Holds two limit sensors on a lift column and keeps dust out of the slot that a moving key sticks out of.

- Heights from the column's shelf; distances from its axis.
- Column tube: 80 mm outside, with a slot 14 mm wide from 38 to 166.
- Column foot: flat side at 58 mm, two M5 threads 24 mm apart at height 8.5.
- Column head: 114 mm across, underside at 175.
- Key: end face at 47.5 mm, 22 mm high, centred at 52 when lowered and 152 when raised.
- Sensors: M12, 40 mm long, 4 mm range, each set between two nuts; they back up the drive's own limits at both ends of travel, 2 mm before the hard stops; they switch when the key's end comes over their middle and need ±2 mm of adjustment.
- Dry, dusty hall; 160 a year.

One folded channel can be both bracket and cover. It is laser-cut from 2 mm S235, folded twice and zinc plated.

The web lies on the foot's flat side and is held only there, by two M5 screws. It stands up 180 mm, so it needs the legs for stiffness. They are 25 mm deep and end about 1.3 mm from the round tube, which shields the slot from the sides. The web's top laps 5 mm over the column head.

The sensors sit at heights 41 and 163, 11 mm beyond the key's middle at each end of travel, because that is where the key's ends lie. Only 9 mm beyond it, each sensor would switch 2 mm too early in mid-slot, and the two would cut the stroke from 100 to 96 mm. Their holes are slots, 12.5 mm wide with 4 mm between centres, which gives the ±2 mm. At the top of the upper slot the sensor's inner nut, 18 mm across flats, must have a flat upward: it then stays 1 mm below the column head, which a corner would touch. The nuts set the distance too: 1.5 mm to the key, well inside the 4 mm range.

CAD program (FreeCAD, mm):

```python
"""Sensor strip. A channel that carries the sensors and covers the key's slot.

Drawn lying down: Y is the height from the column's shelf, Z runs outward from the foot's flat side, 58 from the column's axis.
"""

from math import cos, radians, sin

import FreeCAD as App
import Part
from FreeCAD import Vector

STROKE = 100
FOOT_T = 17
BARREL_L = 158
GLAND_Z = FOOT_T + BARREL_L
KEY_L = 22
KEY_Z = 52
SENSOR_STRIP_T = 2
CLEAR = {3: 3.4, 4: 4.8, 5: 5.5, 6: 6.6, 8: 9}


def slot(x, y, travel, width, height):
    """A slot along Y, standing on the XY plane; travel is between the centres of its ends."""
    r, h = width / 2, travel / 2
    edges = [
        Part.LineSegment(Vector(x + r, y - h, 0), Vector(x + r, y + h, 0)).toShape(),
        Part.Arc(Vector(x + r, y + h, 0), Vector(x, y + h + r, 0), Vector(x - r, y + h, 0)).toShape(),
        Part.LineSegment(Vector(x - r, y + h, 0), Vector(x - r, y - h, 0)).toShape(),
        Part.Arc(Vector(x - r, y - h, 0), Vector(x, y - h - r, 0), Vector(x + r, y - h, 0)).toShape(),
    ]
    return Part.Face(Part.Wire(edges)).extrude(Vector(0, 0, height))


def flange(edge, s, y0, y1, length, thickness, radius):
    """A square edge flange; length is measured over the outside."""
    outer = radius + thickness
    a = radians(45)

    def point(out, z):
        return Vector(s * (edge + out), y0, z)

    # the bend's axis lies at z = -radius, straight below the sheet's edge
    top, bottom = thickness, thickness - length
    edges = [
        Part.Arc(point(0, top), point(outer * sin(a), outer * cos(a) - radius), point(outer, -radius)).toShape(),
        Part.LineSegment(point(outer, -radius), point(outer, bottom)).toShape(),
        Part.LineSegment(point(outer, bottom), point(radius, bottom)).toShape(),
        Part.LineSegment(point(radius, bottom), point(radius, -radius)).toShape(),
        Part.Arc(point(radius, -radius), point(radius * sin(a), radius * cos(a) - radius), point(0, 0)).toShape(),
        Part.LineSegment(point(0, 0), point(0, top)).toShape(),
    ]
    return Part.Face(Part.Wire(edges)).extrude(Vector(0, y1 - y0, 0))


STRIP_SCREWS = [(-12, FOOT_T / 2), (12, FOOT_T / 2)]
SENSOR_REACH = KEY_L / 2  # a sensor switches as the key's end comes over its middle
SENSOR_SET = 2
SENSOR_HEIGHTS = [(0, KEY_Z - SENSOR_REACH), (0, KEY_Z + STROKE + SENSOR_REACH)]
STRIP_HALF, STRIP_LEG = 20, 25

t = SENSOR_STRIP_T
strip = Part.makeBox(2 * STRIP_HALF, GLAND_Z + 4, t, Vector(-STRIP_HALF, 1, 0))
strip = strip.makeFillet(2, [e for e in strip.Edges if e.BoundBox.ZLength > t / 2])

for x, y in STRIP_SCREWS:
    strip = strip.cut(Part.makeCylinder(CLEAR[5] / 2, t + 2, Vector(x, y, -1)))
for x, y in SENSOR_HEIGHTS:
    # M12 sensors, set between two nuts
    tool = slot(x, y, 2 * SENSOR_SET, 12.5, t + 2)
    strip = strip.cut(tool.translated(Vector(0, 0, -1)))

flanges = [flange(STRIP_HALF, s, FOOT_T + 1, GLAND_Z - 1, STRIP_LEG, t, t) for s in (-1, 1)]

result = strip.multiFuse(flanges).removeSplitter()
Part.show(result)
```
